- Gives a thin plastic skin a thread where a service cover is screwed down.
- The skin is 1 mm polycarbonate with a 5 mm hole. The boss is glued to its inner face, which is the datum; depth counts inward.
- An M3 × 4 threaded insert, 4 mm in diameter, is pressed in from the skin side and ends flush with the datum.
- The screw's tip reaches 5.1 mm deep.
- Tightening torque is 0.5 N·m. The cover itself pulls with only about 1 N per screw.
- The edge of an access opening runs as close as 10 mm to the hole's centre; nothing may show in the opening.
- An upright plywood bulkhead under the skin comes as close as 8 mm to the hole's centre.
- Eight go into each aircraft, so 1,600 a year.

The glue sees torque more than pull, since tightening the screw draws the boss against the skin. So the shape is a flange with a short barrel.

The flange is 14 mm across and 1.5 mm thick. Between it and the 5 mm hole, the glue takes at most 500 N·mm / 530 mm³ = 0.94 MPa in shear, at the flange's edge, which ordinary structural adhesive holds. Its edge stays at least 3 mm from the access opening and 1 mm from the bulkhead.

The barrel is 9 mm across, so 2.5 mm of nylon surrounds the insert. The boss is 6 mm deep, which covers the screw's tip by 0.9 mm, and its 4 mm hole goes right through so that powder falls out.

It is printed in PA12. At 1,600 a year a mould could be considered, but the pieces are tiny and fill gaps between larger parts in the same build.

CAD program (build123d, mm):

```python
"""Service boss. Glued under the skin"""

from build123d import *

def figure(corners, r=0):
    with BuildSketch() as sketch:
        with BuildLine():
            Polyline(*corners, close=True)
        make_face()
        if r:
            fillet(sketch.vertices(), r)
    return sketch.sketch


def turned(outside, inside=0):
    """Revolves a profile of (diameter, z) about z; inside is a bore's diameter or its profile."""
    if not isinstance(inside, list):
        inside = [(inside, outside[0][1]), (inside, outside[-1][1])]
    revolve(Plane.XZ * figure([(d / 2, z) for d, z in outside + inside[::-1]]), Axis.Z)


with BuildPart() as nut_boss:
    turned([(9, -6), (9, -1.5), (14, -1.5), (14, 0)], 4)

result = nut_boss.part
```
